Strip heaters on the side walls warm a square vacuum chamber. This part spreads half of a rear heater's 400 W over side wall, roof or floor, and back. Seen from the rear, it serves lower right and upper left.

Datum: heater's centreline at mid-height.

- Chamber: 5 mm stainless, 366 ± 2 mm square outside, corners R13; back face 106 mm behind, the weld along its edge dressed round.
- Rib faces: 99 mm ahead, 81 mm behind on the floor; on the back, 54 mm above and below. All have weld beads.
- Heater: upright, 38 x 305 mm.
- M6 studs, flanges 7.5 mm: on the side wall at heights 0 and ±95, 29 mm either side, and at +140 on the centreline; on roof and floor, 100 mm from the chamber's middle.
- Back, seen from the rear: M4 studs, flanges 5.5 mm, at mid-height, 130 mm from the middle on either side and 55 mm from it on the right. A 6 x 36 mm fuse lies 18 mm above the left one.
- Double fault: 456 °C.
- 1,200 a year.

The back has no heater of its own, so this part must bring heat round two corners. It is 4 mm soft aluminium 1050, laser cut and bent twice. Along the wall it carries 4 × 220 against the steel's 5 × 16, about eleven times as much.

The main angle covers half the side wall and has a 150 mm leg on floor or roof. It ends 6 mm short of the ribs, clear of their welds. From its rear edge a 46 mm wide tongue passes between the back's ribs, with a leg of 150 mm. There it also seats the fuse.

All edges at mid-height stop 2 mm short. With its partner that leaves 4 mm, so each seats in its corner if the chamber is 2 mm off.

It slides on from the side. So the stud on roof or floor has an open slot, and the tongue's edge is cut back another 2 mm past the back's studs. Holes of 10 mm leave room for growth.

CAD program (FreeCAD, mm):

```python
"""Mirrored rear spreader, as it sits at the lower right. x = y = 0 is the chamber's axis and z = 0 the heater's centreline; y points up, z to the rear."""

import FreeCAD as App
import Part
from FreeCAD import Vector
from math import sqrt

BORE = 356
BORE_L = 508
WALL = 5
SHELL = BORE + 2 * WALL
FLANGE_Y = 594
BACK_Y = FLANGE_Y - BORE_L - WALL
RIB_T = 12
RIB_PITCH = 210
RIB_Y = 292
RIB_YS = (RIB_Y, RIB_Y + RIB_PITCH)
BACK_RIB_Z = 60
PERCH_HOLE_Y = 18
CARRIED_YS = (BACK_Y + PERCH_HOLE_Y + 1, RIB_YS[-1])  # the floor's rearmost and foremost ribs
HEATER_HOLE_Z = 140
HEATER_YS = [y - RIB_PITCH / 2 for y in RIB_YS]
SPREADER_T, SPREADER_WING, SPREADER_GAP, SPREADER_STUD_X = 4, 150, 6, 100  # the gap clears the ribs' welds
SPREADER_SPLIT = 4  # between a spreader's upper and lower angle: it takes up the chamber's tolerance of 2 either way
SPREADER_W, SPREADER_TONGUE = (pitch - RIB_T - 2 * SPREADER_GAP for pitch in (RIB_PITCH, 2 * BACK_RIB_Z))
SPREADER_OUT = SHELL / 2 + SPREADER_T
SPREADER_HOLE = {4: 8, 6: 10}
BRACE_SPAN = 58
BRACE_ZS = (-95, 0, 95)
LIMITER_STUD = (130, 0)
X, Y, Z = Vector(1, 0, 0), Vector(0, 1, 0), Vector(0, 0, 1)
SIDES = (-1, 1)


def fold(corner, inward, up, length, leg, t):
    """A square bend with its leg. corner: the middle of the sharp outer edge."""
    outer = 2 * t
    axis = inward.cross(up)
    start = corner - axis * (length / 2)

    def at(a, b):
        return start + inward * a + up * b

    outside, inside = outer - outer * sqrt(0.5), outer - (outer - t) * sqrt(0.5)
    profile = Part.Wire([
        Part.Arc(at(outer, 0), at(outside, outside), at(0, outer)).toShape(),
        *Part.makePolygon([at(0, outer), at(0, leg), at(t, leg), at(t, outer)]).Edges,
        Part.Arc(at(t, outer), at(inside, inside), at(outer, t)).toShape(),
        Part.makeLine(at(outer, t), at(outer, 0)),
    ])
    return Part.Face(profile).extrude(axis * length)


def slot(end, across, width, depth):
    """A slot along x, from x = 0 to a round end. end: the centre of that end; across: the direction of its width; depth: a vector."""
    start, side = Vector(0, end.y, end.z), across * (width / 2)
    profile = Part.Wire([
        *Part.makePolygon([end + side, start + side, start - side, end - side]).Edges,
        Part.Arc(end - side, end + X * (width / 2), end + side).toShape(),
    ])
    return Part.Face(profile).extrude(depth)


def spreader(rear):
    """An angle of soft sheet round one corner of the chamber, whose axis is z; its heater lies on z = 0, and it ends at z = rear. It is pushed into its corner
    and its nuts draw it onto both walls, whatever the chamber's size. Two lie under each heater, parted where no heat crosses."""
    t, length, middle = SPREADER_T, rear + SPREADER_W / 2, (rear - SPREADER_W / 2) / 2
    wall = Part.makeBox(t, (SHELL - SPREADER_SPLIT) / 2 - t, length, Vector(SPREADER_OUT - t, SPREADER_SPLIT / 2, rear - length))
    angle = wall.fuse(fold(Vector(SPREADER_OUT, SPREADER_OUT, middle), -Y, -X, length, SPREADER_WING, t)).removeSplitter()
    holes = [
        Part.makeCylinder(SPREADER_HOLE[6] / 2, t, Vector(SPREADER_OUT - t, y, z), X)
        for y, z in [*[(z, s * BRACE_SPAN / 2) for z in BRACE_ZS[1:] for s in SIDES], (HEATER_HOLE_Z, 0)]
    ]
    # an open slot, as it slides on from the side
    stud_slot = slot(Vector(SPREADER_STUD_X, 0, 0), Z, SPREADER_HOLE[6], Y * SPREADER_OUT)
    return angle.cut([*holes, stud_slot])


def make_rear_spreader():
    t, rear, back = SPREADER_T, HEATER_YS[0] - CARRIED_YS[0] - RIB_T / 2 - SPREADER_GAP, HEATER_YS[0] - BACK_Y + SPREADER_T
    wide, middle = (SPREADER_TONGUE - SPREADER_SPLIT) / 2, (SPREADER_TONGUE + SPREADER_SPLIT) / 4
    # a tongue runs round the corner, between the back's ribs
    tongue = Part.makeBox(t, wide, back - 2 * t - rear, Vector(SPREADER_OUT - t, middle - wide / 2, rear))
    bend = fold(Vector(SPREADER_OUT, middle, back), -Z, -X, wide, SPREADER_WING, t)
    plate = spreader(rear).multiFuse([tongue, bend]).removeSplitter()
    return plate.cut(slot(Vector(LIMITER_STUD[0], 0, back), Y, SPREADER_HOLE[4], Z * -t)).removeSplitter()


result = make_rear_spreader().mirror(Vector(0, 0, 0), Y)
Part.show(result)
```
